A motor lead runs down the outside of a wheel fork and needs a cover against knocks. Datum: axle, y up, x to the left as seen from outside, on the fork plate's outer face.

The lead is 3.5 mm thick. It comes out of a 16 mm wide window centred on x = 20, y = 61, and runs to a plug near the axle. The plug is 14 x 8 mm, centred 7 mm from the axle at 72 degrees, and stands 4 mm out of the face.

Two M5 screws at x = 2 and 38, y = 66, pass through the cover and hold the fork plate itself to its crown. Each clamps with about 5 kN, and that force must not fade. Their heads should not stand out.

The plate's top is 60 mm wide, from x = -10 to 50, and ends at y = 76. Round the axle a raised boss leaves a channel that ends in a 14.3 mm radius. Quantity: 300 a year.

The cover sits under the screws that hold the fork together. A plastic one would creep under 5 kN and let them loosen, so I mill it from 6061-T6.

It is 12 mm thick at the top. Counterbores 5.5 mm deep sink the heads and leave 6.5 mm of solid metal under each.

The outline follows the plate's top and narrows to a 14 mm radius, 0.3 mm inside the channel. Inside, a pocket 4.8 mm deep clears the plug by 0.8 mm, with a 5 mm wall round it. The pocket stops at y = 57, below the screws. Only a 10 mm wide neck continues upward between them to meet the lead's window, so the clamped areas stay solid.

Below y = 50 there are no heads to sink. The outer face slopes in at 5.5 degrees there, which saves weight and leaves 1.5 mm of skin at the thinnest place.

CAD program (build123d, mm):

```python
"""Lead cover right."""

import math
from build123d import *

WALL_Z = 135  # lower edge of the robot's body, above the ground
TRAIL = 20
WHEEL_D = 100
AXLE_Z = WHEEL_D / 2
CASTER_PLATE_T = 6
FORK_GAP = 3
CASTER_Z = WALL_Z - CASTER_PLATE_T
FORK_TOP = CASTER_Z - FORK_GAP
FORK_W = 60
FORK_SCREW_AT = (18, 10)
FORK_DOWEL_AT = (25, 4.5)
ARM_R, ARM_KNEE, KNEE_R = 14, 100, 10
FORK_COVER_T = 12
LEAD_COVER_TAPER = 5.5
LEAD_POCKET = 4.8
COVER_WALL, COVER_POCKET_TOP, COVER_POCKET_R, COVER_NECK = 5, 107, 3.5, (24, 10)
CLEAR = {2.5: 2.7, 3: 3.4, 4: 4.5, 5: 5.5}
COUNTERBORE = {3: (6, 3.5), 4: (8, 4.5), 5: (9, 5.5)}
DOWN = (Align.CENTER, Align.CENTER, Align.MAX)
CUT = Mode.SUBTRACT


def facing(point, way, x_dir=None):
    """A place whose z axis points that way."""
    return Plane(point, x_dir=x_dir or ((0, 1, 0) if abs(way[0]) > 0.9 else (1, 0, 0)), z_dir=way).location


def bore(d, depth):
    """A flat-bottomed hole, down from each current location."""
    Cylinder(d / 2, depth, align=DOWN, mode=CUT)


FORK_SCREWS, FORK_DOWELS = ([(side * y - TRAIL, FORK_TOP - under - AXLE_Z) for side in (-1, 1)] for y, under in (FORK_SCREW_AT, FORK_DOWEL_AT))


def tangent(point, radius, side):
    """Where a line from the point touches a circle about the origin."""
    angle = math.atan2(point[1], point[0]) + side * math.acos(radius / math.hypot(*point))
    return (radius * math.cos(angle), radius * math.sin(angle))


def cheek_outline(radius, knee_z):
    """Upright under the crown's front edge, then raked back to a round end about the axle."""
    front, rear, top = -FORK_W / 2 - TRAIL, FORK_W / 2 - TRAIL, FORK_TOP - AXLE_Z
    knee = (front, knee_z - AXLE_Z)
    with BuildSketch() as outline:
        with BuildLine():
            Polyline(tangent((rear, top), radius, -1), (rear, top), (front, top), knee, tangent(knee, radius, 1))
            ThreePointArc(tangent(knee, radius, 1), (0, -radius), tangent((rear, top), radius, -1))
        make_face()
        fillet(outline.vertices().sort_by_distance((*knee, 0))[0], KNEE_R)
    return outline.sketch


def cover_pocket_outline():
    inside = offset(cheek_outline(ARM_R, ARM_KNEE), -COVER_WALL, kind=Kind.INTERSECTION)
    with BuildSketch() as pocket:
        add(inside)
        with Locations((0, COVER_POCKET_TOP - AXLE_Z)):
            Rectangle(2 * FORK_W, FORK_W, align=(Align.CENTER, Align.MIN), mode=CUT)
        fillet(pocket.vertices().group_by(Axis.Y)[-1], COVER_POCKET_R)
        with Locations((-TRAIL, COVER_POCKET_TOP - AXLE_Z)):  # up between the screws, to the cheek's window
            SlotOverall(*COVER_NECK, rotation=90)
    return pocket.sketch


def fork_cover(pocket):
    """Its hollow face at z = 0, its outer face toward -z."""
    with BuildPart() as cover:
        extrude(cheek_outline(ARM_R, ARM_KNEE), amount=FORK_COVER_T, dir=(0, 0, -1))
        extrude(cover_pocket_outline(), amount=pocket, dir=(0, 0, -1), mode=CUT)
        with Locations(*[facing((x, y, -FORK_COVER_T), (0, 0, -1)) for x, y in FORK_SCREWS]):
            bore(CLEAR[5], FORK_COVER_T)
            bore(*COUNTERBORE[5])
    return cover.part


def make_lead_cover_left():
    """Outboard, over the wheel lead and its plug; it thins from the knee down to the axle."""
    knee = ARM_KNEE - AXLE_Z
    with BuildPart() as cover:
        add(fork_cover(LEAD_POCKET))
        with Locations(Location((0, knee, -FORK_COVER_T), (-LEAD_COVER_TAPER, 0, 0))):
            Box(3 * FORK_W, 2 * knee, FORK_COVER_T, align=(Align.CENTER, Align.MAX, Align.MAX), mode=CUT)
    return cover.part


result = mirror(make_lead_cover_left(), Plane.YZ)
```
